Each folding blade of our spraying drone swings on an upright M8 screw between a lower hub and an upper plate. The screw must be fully tight, yet the blade must still turn by hand and stay where it's put.

The blade's root is plastic, 12 mm thick, with a 12.2 mm hole. A 1 mm plastic washer lies on each side of it. On top is a wave spring washer, 13 mm inside, which gives its intended 400 N when pressed to 1 mm high.

In flight the blade pulls outward with about 5.8 kN. Design the piece between screw and blade. It works in rain and spray. There are eight in a machine, so 3,200 a year.

The screw can be tight and the blade free only if the clamping goes past the blade. A bush between hub and plate does that. Its length is the stack: 12 + 1 + 1 + 1 = 15 mm. That length holds the wave washer at its 400 N and so sets the blade's friction, which is why both ends are faced.

The outside is 12 mm, 0.2 mm less than the blade's hole. The pull of 5.8 kN then bears on 12 x 12 mm, about 40 MPa on the plastic. Directly on the M8 screw it would be 60 MPa, and on a thread. The bore is 8.2 mm, to slip over the screw.

I turn it from 303 stainless bar: it machines well and won't rust tight in the blade. Chamfers of 0.3 mm help the washers and the blade over it.

The part in CadQuery (millimetres):

```python
"""Pivot bush."""

import cadquery as cq

ROOT_T = 12
PIVOT_BUSH_D = 12
THRUST_WASHER_T = 1
WAVE_GAP = 1
HUB_GAP = ROOT_T + 2 * THRUST_WASHER_T + WAVE_GAP


def bush_section(outside, inside, length):
    """A turned ring with a lead-in at both ends, from its top down."""
    r = outside / 2
    return [(r - 0.3, length), (r, length - 0.3), (r, 0.3), (r - 0.3, 0), (inside / 2, 0), (inside / 2, length)]


PIVOT_BUSH = (PIVOT_BUSH_D, 8.2, HUB_GAP)

result = (
    cq.Workplane("XZ")
    .polyline(bush_section(*PIVOT_BUSH))
    .close()
    .revolve(360, (0, 0), (0, 1))
)
```
